Where two cables enter a motor, one piece has to line the opening and form the fixed half of the cord grip. Origin: on the housing's top, on the line of the cables; x across, y rearward, z up.

The window is 23.2 mm wide, from y -2.4 to 7.0, through a wall at least 6.2 mm thick. The power cable (8 mm) stands at x 5.7, the signal cable (6.5 mm) at x -6.4, both at y 0. A loose jaw closes from the front, meeting this piece at y 0. It is drawn in by a 2.2 x 9.5 mm tapping screw along y at x -0.7, z 6, its head at y -4. A rubber bush rests on both jaws at z 8.3. Above z 5.5 the cover's pocket round them is 22.6 x 11.8 mm, centred on the origin; below, it widens to 26 mm at the housing and reaches y 10 in the middle.

Power carries 240 V, and its cores must stay apart from the signal cores. Cable pull: 50 N. 10,000 a year.

The unjacketed cores pass a metal edge at mains voltage, so the base lines the window all round. It reaches 5.5 mm down, just short of the housing's bore. A 1.2 mm wall at x -2.5 splits it into a power duct and a signal duct.

Above the housing only the rear half stands, as the fixed jaw. Its seats are 0.1 mm tighter than each jacket's radius, and two ribs bite 0.45 mm. Pull is then held by shape as well as friction. The screw has a 1.8 mm pilot hole and 5.5 mm of engagement.

A 25.4 mm wide foot and a heel at the rear rest on the housing, so the piece can't be pushed through the window.

It is moulded in PBT-GF30 V0 for insulation and stiffness. The tool parts at the face that bears on the housing, and a slide forms the jaw.

The model, in build123d:

```python
"""Outlet base. Lines the window, is the fixed jaw of the cord grip, and carries the bush."""

from build123d import *

POST_PILOT = 1.8
MOTOR_CABLE_D, MOTOR_CABLE_X = 8, 5.7
SIGNAL_CABLE_D, SIGNAL_CABLE_X = 6.5, -6.4
CABLE_HOLES = ((MOTOR_CABLE_X, MOTOR_CABLE_D), (SIGNAL_CABLE_X, SIGNAL_CABLE_D))
BUSH_Z = 8.3
BASE_W, BASE_FRONT, BASE_REAR, BASE_TOP, BASE_DOWN, BASE_WALL = 22.7, -2.2, 6.8, 5.3, 5.5, 1.2
DIVIDER_X = -2.5  # the wall between the power cores and the signal cores
HEEL_W, HEEL_L, HEEL_H, TOE = 11, 2, 1.6, (25.4, 5)
JAWS, JAW_Z = (22.4, 11.6, 1.5), 3.8  # the cord grip, closed: length, width, corner radius, and its underside
JAW_SQUEEZE, JAW_BITE, JAW_RIB_ZS = 0.1, 0.45, (5.1, 7)  # into each jacket, a side: by the seat, and by its two ribs
CLAMP_SCREW_AT = (-0.7, -4, 6)


def level(z):
    return Plane.XY.offset(z)


def turned(points, rounds=()):
    """A section of (radius, z) points to revolve; rounds gives (index, radius) of rounded corners."""
    with BuildSketch(Plane.XZ) as section:
        Polygon(*points, align=None)
        for k, r in rounds:
            fillet(section.vertices().sort_by_distance((*points[k], 0))[0], r)
    return section.sketch


def jaws_outline(z, play=0):
    with BuildSketch(level(z)) as outline:
        RectangleRounded(JAWS[0] + 2 * play, JAWS[1] + 2 * play, JAWS[2] + play)
    return outline.sketch


def base_outline(inset=0):
    with BuildSketch() as outline:
        with Locations((0, (BASE_FRONT + BASE_REAR) / 2)):
            RectangleRounded(BASE_W - 2 * inset, BASE_REAR - BASE_FRONT - 2 * inset, 1.8 - inset)
    return outline.sketch


def base_outside():
    with BuildPart() as outside:
        extrude(base_outline(), amount=BASE_TOP, taper=1)
        extrude(jaws_outline(JAW_Z), amount=BUSH_Z - JAW_Z, taper=0.6)
        for y, width, reach in ((BASE_REAR, HEEL_W, HEEL_L), (0, *TOE)):  # feet that bear on the housing behind and beside the window
            with BuildSketch():
                with Locations((0, y)):
                    RectangleRounded(width, 2 * reach, 0.8)
            extrude(amount=HEEL_H, taper=1)
        split(bisect_by=Plane.XZ, keep=Keep.BOTTOM)
        extrude(base_outline(), amount=-BASE_DOWN, taper=1)
    return outside.part


def base_room():
    """Two ducts through the window: one for the power cores and one for the signal cores."""
    with BuildSketch() as ducts:
        add(base_outline(BASE_WALL))
        with Locations((DIVIDER_X, 0)):
            Rectangle(BASE_WALL, BASE_W, mode=Mode.SUBTRACT)
    with BuildPart() as room:
        extrude(ducts.sketch, amount=JAW_Z, taper=1)
        extrude(ducts.sketch, amount=-BASE_DOWN, taper=-1)
    return room.part


def jacket_seats():
    """The two bores of the closed cord grip, each with two ribs that bite into its jacket."""
    with BuildPart() as seats:
        for x, d in CABLE_HOLES:
            seat, crest = d / 2 - JAW_SQUEEZE, d / 2 - JAW_BITE
            ribs = [p for z in JAW_RIB_ZS for p in ((seat, z - 0.6), (crest, z - 0.25), (crest, z + 0.25), (seat, z + 0.6))]
            with BuildPart(mode=Mode.PRIVATE) as bore:
                revolve(turned([(0, JAW_Z), (seat, JAW_Z), *ribs, (seat, BUSH_Z), (0, BUSH_Z)]), Axis.Z)
            with Locations((x, 0)):
                add(bore.part)
    return seats.part


def clamp_hole(d, start, end):
    """A cored hole on the clamp screw's axis, which narrows from y = start to y = end."""
    with BuildPart() as hole:
        with BuildSketch(Plane.XZ.offset(-start)):
            with Locations((CLAMP_SCREW_AT[0], CLAMP_SCREW_AT[2])):
                Circle(d / 2)
        extrude(amount=start - end, taper=0.5)
    return hole.part


with BuildPart() as base:
    add(base_outside())
    add(base_room(), mode=Mode.SUBTRACT)
    add(jacket_seats(), mode=Mode.SUBTRACT)
    add(clamp_hole(POST_PILOT, 0, JAWS[1] / 2), mode=Mode.SUBTRACT)

result = base.part
```
